Operators lock a sliding wall with this hand lever, four to a rack, 40,000 a year. It turns on a 4 x 14 mm spring pin through a 6 mm rod and rolls on a flat lug. Shut, it stands upright along the rod; open, it lies level, pointing forward.

- Opening to shutting must draw the rod 1.5 mm, against disc springs that reach 250 N and add about 280 N per mm.
- It must stay shut by itself and need no more than 30 N.
- Pin axis to lug: 7.5 mm when shut.
- The lug's front is 7 mm forward of the rod's axis. A toe, 3 mm lower than the lug, reaches to 11 mm.
- Room when shut: 7 mm behind the rod's axis, 21 mm in front, 7.4 mm to the nearer side.

Operators must spot it easily.

The rod's stroke sets the cam: its shut flat is 7.5 mm from the pin and its open flat 6 mm. Between them an R5 corner rises to 7.69 mm, so the lever must pass a 0.19 mm hump and cannot open by itself.

The hand force peaks just before the hump, at 7.6 mm, where the springs give about 250 + 0.1 x 280 = 278 N. Lift acts at 0.7 mm, and friction of 0.3 at the cam and the pin, so the knob, 67 mm from the pin, needs 278 x (0.7 + 0.3 x (7.6 + 2)) / 67 = 15 N.

The lever is moulded in yellow PA6-GF30, stiff enough for a cam under constant load. It is 14 mm wide, which leaves 0.4 mm at the nearer side. A 6.4 mm fork takes the rod and continues up the arm as a hollow, so that the walls stay even. The pin presses into a 4 mm hole.

A nub meets the lug's front when the lever is level and rests on the toe, so a forced lever does not bend the rod.

The part in build123d (millimetres):

```python
"""Lever. About its pin, shut. The cam's corner stands higher than its flats, so the lever stays open or shut."""

from build123d import *

DRAFT = 0.6
PLAY = 0.2
LUG_NOSE = 7
LEVER_W = 14
CAM_SHUT = 7.5
CAM_OPEN = 6
CAM_R = 5
FORK_W = 6.4
LEVER_BACK, KNOB, KNOB_D, NUB_X = -6, (6.5, 67), 7, 9
LEVER_NUB = [(CAM_OPEN, LUG_NOSE), (NUB_X, LUG_NOSE), (NUB_X, 10), (5.5, 12.5)]  # meets the lug's nose when the lever is open
LEVER_ARM = [(0, 47.5), (9, 65), (5, 65), (-5.5, 47.5)]
FORK_REACH, ARM_HOLLOW = 12, [(4, LUG_NOSE), (-3, 49.5)]
FLANK_RECESS = [(-4.5, 5), (-1, 5), (-3, 24), (-4.5, 24)]
PIN_D = 4


def corners_at(sketch, places):
    return [sketch.vertices().sort_by_distance(place)[0] for place in places]


def lever_hollow():
    """The fork for the rod and the hollow of the arm, both open at the lever's back (-X)."""
    reach = FORK_REACH
    with BuildPart() as hollow:
        with BuildSketch(Plane.XZ):
            Polygon((-reach, -reach), (reach, -reach), (reach, LUG_NOSE - PLAY), *ARM_HOLLOW, (-reach, ARM_HOLLOW[1][1] + 1), align=None)
        extrude(amount=LEVER_W / 2, both=True)
        with BuildSketch(Plane.YZ.offset(reach)):
            Rectangle(FORK_W, 2 * KNOB[1])
        extrude(amount=-2 * reach, taper=-DRAFT, mode=Mode.INTERSECT)
    return hollow.part


hollow = lever_hollow()
cam = [(LEVER_BACK, -CAM_SHUT), (CAM_OPEN, -CAM_SHUT)]
with BuildPart() as lever:
    with BuildSketch(Plane.XZ) as side:
        Polygon(cam + LEVER_NUB + LEVER_ARM, align=None)
        fillet(corners_at(side, [cam[1], LEVER_ARM[0], LEVER_ARM[-1]]), CAM_R)
        fillet(corners_at(side, [cam[0], *LEVER_NUB[2:]]), 1)
        with Locations(KNOB):
            Circle(KNOB_D / 2)
    extrude(amount=LEVER_W / 2, taper=DRAFT)
    with BuildSketch(Plane.XZ.offset(LEVER_W / 2)):
        Polygon(FLANK_RECESS, align=None)
    extrude(amount=-1, mode=Mode.SUBTRACT)
    with BuildSketch(Plane.XZ.offset(1)), Locations(KNOB):
        Circle(KNOB_D / 4)  # the knob is cored
    extrude(amount=LEVER_W / 2, taper=-DRAFT, mode=Mode.SUBTRACT)
    mirror(about=Plane.XZ)
    add(hollow, mode=Mode.SUBTRACT)
    with Locations(Plane.XZ):
        Hole(PIN_D / 2)

result = lever.part
```
